A moulded plastic tub in a delivery robot is held at its front and back, and its floor would drum and sag in between. Design what goes under the middle.

Below is a flat steel surface, 278 mm wide; only a strip 90 mm deep, front to back, is certain to be there. Above is the tub's underside, flat across at least 290 mm but sloping with the mould's draft. Measured from the steel, it is 27.2 mm up at 30 mm ahead of the strip's middle and 27.8 mm up at 30 mm behind it. The tub goes in after your part, slid forward from behind; its front edge is its lowest and passes 25.6 mm above the steel.

The tub carries 10 kg, of which about half, 50 N, comes down here. It should stay quiet when the robot crosses sills. Each robot has two such places with the same gap, so 2,000 a year.

A rigid block would need the tub's slope cut into it and could still rattle. Foam takes up the slope by itself, so a plain block will do, sawn from a strip with no tooling.

It is 28.5 mm high in a gap of 27.2 to 27.8. It is squeezed by 0.7 mm at the rear edge and 1.3 at the front, which keeps it in touch everywhere before any load arrives.

At 270 × 60 mm it spreads 50 N to about 3 kPa. Soft upholstery foam can give by a third under that, nearly 10 mm, so the block is to be closed-cell EPDM foam that takes about 25 kPa to squeeze by a quarter. It gives by about 3%, or 0.9 mm. The 60 mm leaves 15 mm of the steel strip free on either side, so the block needs no exact placing. The 270 mm leaves 4 mm of steel free at each end.

The tub's front edge catches the block by 2.9 mm on its way in and would push a loose one off the strip. So the block is glued to the steel first, and the tub's front is lifted over it.

CAD program (FreeCAD, mm):

```python
"""Liner pad."""

import FreeCAD as App
import Part
from FreeCAD import Vector

PAD_W, PAD_L, PAD_H = 60, 270, 28.5

foam = Part.makeBox(PAD_L, PAD_W, PAD_H, Vector(-PAD_L / 2, -PAD_W / 2, 0))

result = foam
Part.show(result)
```
